A robot's forked wrist has a round opening at the root of the fork, through which its gears are fitted. The cover closes it. Datum: the fork's seating face, z = 0, positive outward.

- The opening is 126 mm in diameter, in a recess 151 mm across and 12 deep, with six M5 threads on a 138 mm circle.
- The wrist's moving part swings over the recess. Nothing but the two buffers and the oil filler may stand out of it, where dirt would gather.
- A 12 mm gear shaft ends here in a 28 x 8 mm ball bearing. The bearing's inner face must lie at z = -1, because it sets the gears' mesh. Radial load 800 N.
- Two rubber buffers with M8 studs, 52 mm either side of the centre, stop the wrist. One takes about 11 kN, slanting.
- An M16 x 1.5 oil filler is needed.
- Oil inside, press-shop dirt outside. 300 a year.

Everything that must be true here is round and shares one centre, so the cover is turned from 6061-T6 bar. Spigot and bearing seat are cut in one chucking, which puts the gear shaft in line with the fork.

The disc is 150 mm across and 12 thick, and so fills the recess flush. A ring spigot of 125.94 mm, 5 deep, centres it. The middle reaches down to z = -1, where the bearing seat opens: 27.98 mm wide and 8 deep. A 1 mm relief behind it keeps the inner ring free, and 4 mm of metal closes the top.

The buffers screw into the full 13 mm between z = -1 and 12. They stand close to the supported rim, so the blow has a short way into the fork. Their holes open into the oil, so the studs go in with thread locker, which seals them; flange sealant on the seating face and spigot seals the joint.

The six M5 heads are sunk 6 mm, below the face. The filler's thread sits beside the bearing, clear of both buffers. The cover is painted after drilling, on its outer face only. Bearing seat, spigot, seating face and threads are masked, since a coat of paint would take up the spigot's 0.03 mm of play a side, spoil the bearing's fit and shift the gears' mesh.

The part in build123d (millimetres):

```python
"""Crotch cover."""

import math
from build123d import *

WAYS = {"+x": (1, 0, 0), "-x": (-1, 0, 0), "+y": (0, 1, 0), "-y": (0, -1, 0), "+z": (0, 0, 1), "-z": (0, 0, -1)}


def on(way, x=0, y=0, z=0):
    """The plane through a point that faces that way."""
    return Plane((x, y, z), x_dir=(0, 1, 0) if way[1] == "x" else (1, 0, 0), z_dir=WAYS[way])


def polar(r, degrees):
    return r * math.cos(math.radians(degrees)), r * math.sin(math.radians(degrees))


def ring(pcd, count, phase=0.5):
    """Points of a bolt circle."""
    return [polar(pcd / 2, (k + phase) * 360 / count) for k in range(count)]


PITCH = {3: 0.5, 4: 0.7, 5: 0.8, 6: 1, 8: 1.25, 10: 1.5, 12: 1.75, 16: 2, 20: 2.5, 24: 3}
FINE = {8: 1, 10: 1, 16: 1.5, 20: 1.5}  # pitches of the ports for oil, gas and air: DIN 3852-1
CLEAR = {3: 3.4, 4: 4.5, 5: 5.5, 6: 6.6, 8: 9, 10: 11, 12: 13.5, 16: 17.5, 20: 22, 24: 25}
SLIP = 0.06
BEARINGS = {"6001": (12, 17.1, 28, 8), "6004": (20, 27, 42, 12), "6804": (20, 23.8, 32, 7), "61911": (55, 64, 80, 13), "SL045010": (50, 61, 80, 40)}  # bore, race, outside, width
HOUSED = {name: d - (0.02 if d < 50 else 0.03) for name, (_, _, d, _) in BEARINGS.items()}  # their seats, bored to N7
MITRE_BACK = 38
SPIGOT = 5
CROTCH = -215
A5_APEX = -255
CROTCH_SCREWS, CROTCH_PLUG, CROTCH_COVER, CROTCH_BORE, SHIM = ring(138, 6, 0), (-34, 20), 12, 126, 1
CROTCH_SINK = 6
CROTCH_BEARING = A5_APEX + MITRE_BACK + SHIM - CROTCH  # the A5 mitre gear bears on it through the shim that sets the mesh
CROTCH_PROFILE = [(0, CROTCH_BEARING + 9), (11.5, CROTCH_BEARING + 9), (11.5, CROTCH_BEARING + 8), (HOUSED["6001"] / 2, CROTCH_BEARING + 8), (HOUSED["6001"] / 2, CROTCH_BEARING), (58, CROTCH_BEARING), (58, -SPIGOT),
                  ((CROTCH_BORE - SLIP) / 2, -SPIGOT), ((CROTCH_BORE - SLIP) / 2, 0), (75, 0), (75, CROTCH_COVER), (0, CROTCH_COVER)]
A5_BUFFERS = [(0, -52), (0, 52)]
CUT = Mode.SUBTRACT


def sketch(points, radius=0):
    """A polygon with rounded corners."""
    with BuildSketch() as outline:
        with BuildLine():
            Polyline(*points, close=True)
        make_face()
        if radius:
            fillet(outline.vertices(), radius)
    return outline.sketch


def broken(profile, size=0.5):
    """A turned profile with a chamfer at each square outside corner."""
    turn = sum(a[0] * b[1] - b[0] * a[1] for a, b in zip(profile, profile[1:] + profile[:1]))
    out = []
    for a, b, c in zip(profile[-1:] + profile[:-1], profile, profile[1:] + profile[:1]):
        u, v = Vector(*a) - Vector(*b), Vector(*c) - Vector(*b)
        if b[0] and v.cross(u).Z * turn > 0 and abs(u.normalized().dot(v.normalized())) < 0.1 and min(u.length, v.length) > 2.5 * size:
            out += [tuple(Vector(*b) + w.normalized() * size)[:2] for w in (u, v)]
        else:
            out.append(b)
    return out


def spun(profile):
    """The solid of a profile of (radius, z) about z."""
    with BuildPart() as solid:
        revolve(Plane.XZ * sketch(profile), Axis.Z)
    return solid.part


def turned(profile, at=Plane.XY, mode=Mode.ADD, points=((0, 0),)):
    solid = spun(profile)
    add([at.location * Pos(u, v) * solid for u, v in points], mode=mode)


def rod(d, start, end, at=Plane.XY, mode=Mode.ADD, points=((0, 0),), bore=0):
    turned([(bore / 2, start), (d / 2, start), (d / 2, end), (bore / 2, end)], at, mode, points)


def drill(at, points, d, depth):
    rod(d, -depth, 0, at, CUT, points)


def tapped(at, points, size, depth, through=0, pitch=None):
    """Threads to that depth, in holes drilled three pitches deeper, or right through a wall."""
    r = round(size - (pitch or PITCH[size]) + 0.04, 1) / 2
    deep = through or depth + 3 * PITCH[size]
    turned([(0, 0), (size / 2, 0), (size / 2, -depth), (r, -depth), (r, -deep), (0, -deep - 0.36 * r)], at, CUT, points)


def port(at, size, depth, through, face=0):
    """A fine thread for a plug or fitting; face: the height of a spot face for its sealing ring."""
    if face:
        rod(size + 8, 0, face, at, CUT)
    tapped(at, [(0, 0)], size, depth, through, FINE[size])


def sunk(at, points, size, sink, depth):
    """Counterbored screw holes."""
    head = {5: 10.5, 6: 11, 8: 15, 10: 18, 12: 21, 16: 26, 20: 33}[size] / 2
    turned([(0, 0), (head, 0), (head, -sink), (CLEAR[size] / 2, -sink), (CLEAR[size] / 2, -depth), (0, -depth)], at, CUT, points)


top = on("+z", z=CROTCH_COVER)
with BuildPart() as part:
    turned(broken(CROTCH_PROFILE))
    sunk(top, CROTCH_SCREWS, 5, CROTCH_SINK, CROTCH_COVER)
    port(on("+z", *CROTCH_PLUG, CROTCH_COVER), 16, 11, CROTCH_COVER - CROTCH_BEARING)
    drill(top, A5_BUFFERS, 8, CROTCH_COVER - CROTCH_BEARING)

result = part.part
```
